Three wires, each 1.2 mm across and lying side by side, leave a servo's case through a notch 5 mm wide and 2.2 high in a wall 1.25 thick, and need protection there from sharp bends and from a 20 N tug. Taking the wires' middle at the wall's outer face as datum, the notch is open at its lower side until a flat cover closes it 1.1 mm below; behind the wall is a pocket 7.4 wide and 3.2 long that rises to 2.3 above the datum, and the cover's rim ends 1.35 in from the outer face, with a hollow 0.6 deep behind it. Fitted by hand before the cover goes on, 20,000 a year.

The tug has to end at the wall, so the sleeve must hold the wall and grip the wires. I mould it in TPE, soft enough to go round the wall and press on the wires, though that pressure alone doesn't hold 20 N.

A neck fills the notch. It is 2.55 high in a gap of 2.2, so closing the cover squeezes it by 0.35 onto the wires in their 3.7 x 1.25 bore. Inside, a lip 7.2 wide and 1.2 thick stands 1.1 beyond the notch at the top and at each side. A small toe hooks down 0.5 behind the cover's rim, so the lip holds on all four sides.

Outside, a flange of 6.8 x 4.4 covers the notch. From there the sleeve tapers from 6.2 x 3.2 to 5.2 x 2.5, ending 5.8 from the wall. It gets more flexible toward its tip, which spreads the bend.

The squeeze alone grips the wires too weakly. The bore's play takes 0.05 of the squeeze, and the other 0.3 presses 1.3 of TPE together by 23%. At a modulus of 5 MPa that is about 1.2 MPa, or 5 N on the 3.6 x 1.25 above the wires and as much below. With a friction of 0.5 they would slip at about 5 N, and at 15 N even if the notch's sides trebled the pressure; the solder joints would then take the tug. So I also have the wires glued in from the flange to the inner end, 3.75 long, with cyanoacrylate over a primer for TPE, before the sleeve goes into the notch. If half of the bore's 8.8 girth takes glue, 20 N loads it with 1.2 MPa, which such a joint should carry; a 20 N pull on the first sleeves has to prove it. The tapered part stays unglued, so that it can bend.

CAD program (FreeCAD, mm):

```python
"""Lead sleeve. Lies along x, with its origin on the case's end face."""

import math

import FreeCAD as App
import Part
from FreeCAD import Vector

CASE_Z0 = 1.6
LIP_FIT = 0.1
CASE_WALL = 1.25
NOTCH_W, NOTCH_H = 5, 2.2
CATCH_W = 7.4
CATCH_Z = 5
CATCH_R = 0.75
SLEEVE_FLANGE, SLEEVE_FLANGE_L = (6.8, 4.4), 1.2
SLEEVE_ROOT, SLEEVE_TIP, SLEEVE_L = (6.2, 3.2), (5.2, 2.5), 5.8
SLEEVE_CROWN = 0.2                        # its upper and lower faces are arched
SLEEVE_LIP_L, SLEEVE_TOE, SLEEVE_BORE = 1.2, (4.4, 0.5), (3.7, 1.25)
SLEEVE_SQUEEZE = 0.35                     # the bottom cover squeezes the neck onto the wires


def arched(x, width, height):
    """A section of the sleeve, with upright sides and arched faces."""
    y, r = width / 2, 0.2
    arch_r = (y**2 + SLEEVE_CROWN**2) / (2 * SLEEVE_CROWN)
    # Centre of the corner's rounding, and the angle at which it meets the arch
    cy = y - r
    rise = math.sqrt((arch_r - r)**2 - cy**2)
    cz = height / 2 - arch_r + rise
    a = math.atan2(rise, cy)
    my, mz = cy + r * math.cos(a / 2), cz + r * math.sin(a / 2)
    ty, tz = cy + r * math.cos(a), cz + r * math.sin(a)
    edges = []
    for s in (-1, 1):
        side_0, side_1 = Vector(x, s * y, -s * cz), Vector(x, s * y, s * cz)
        arch_0, arch_1 = Vector(x, s * ty, s * tz), Vector(x, -s * ty, s * tz)
        edges += [
            Part.LineSegment(side_0, side_1).toShape(),
            Part.Arc(side_1, Vector(x, s * my, s * mz), arch_0).toShape(),
            Part.Arc(arch_0, Vector(x, 0, s * height / 2), arch_1).toShape(),
            Part.Arc(arch_1, Vector(x, -s * my, s * mz), Vector(x, -s * y, s * cz)).toShape(),
        ]
    return Part.Wire(edges)


lip_x = CASE_WALL + LIP_FIT
body = Part.makeLoft([arched(-SLEEVE_FLANGE_L, *SLEEVE_ROOT), arched(-SLEEVE_L, *SLEEVE_TIP)], True)
flange = Part.Face(arched(-SLEEVE_FLANGE_L, *SLEEVE_FLANGE)).extrude(Vector(SLEEVE_FLANGE_L, 0, 0))
flange = flange.makeFillet(0.15, [e for e in flange.Edges if e.CenterOfMass.x < -SLEEVE_FLANGE_L + 0.01])

# Neck in the notch; the lip catches 1.1 above it and at each side, its toe behind the bottom cover's rim
neck_h = NOTCH_H + SLEEVE_SQUEEZE
neck = Part.makeBox(lip_x, NOTCH_W, neck_h, Vector(0, -NOTCH_W / 2, -neck_h / 2))
lip_w = CATCH_W - 2 * LIP_FIT
lip = Part.makeBox(SLEEVE_LIP_L, lip_w, CATCH_Z - LIP_FIT - CASE_Z0,
                   Vector(lip_x, -lip_w / 2, -NOTCH_H / 2))
lip = lip.makeFillet(CATCH_R - LIP_FIT,
                     [e for e in lip.Edges
                      if e.CenterOfMass.x < lip_x + 0.01 and abs(e.CenterOfMass.y) > lip_w / 2 - 0.01])
toe_w, toe_h = SLEEVE_TOE
toe = Part.makeBox(SLEEVE_LIP_L, toe_w, toe_h, Vector(lip_x, -toe_w / 2, -NOTCH_H / 2 - toe_h))
sleeve = body.fuse([flange, neck, lip, toe]).removeSplitter()

# The wires are glued into the bore from the flange's outer face to the inner end: cyanoacrylate over a primer for TPE
bore_w, bore_h = SLEEVE_BORE
y, z = (bore_w - bore_h) / 2, bore_h / 2
p1, p2 = Vector(-SLEEVE_L, -y, -z), Vector(-SLEEVE_L, y, -z)
p3, p4 = Vector(-SLEEVE_L, y, z), Vector(-SLEEVE_L, -y, z)
slot = Part.Wire([
    Part.LineSegment(p1, p2).toShape(),
    Part.Arc(p2, Vector(-SLEEVE_L, bore_w / 2, 0), p3).toShape(),
    Part.LineSegment(p3, p4).toShape(),
    Part.Arc(p4, Vector(-SLEEVE_L, -bore_w / 2, 0), p1).toShape(),
])
bore = Part.Face(slot).extrude(Vector(2 * SLEEVE_L, 0, 0))

result = sleeve.cut(bore).removeSplitter()
Part.show(result)
```
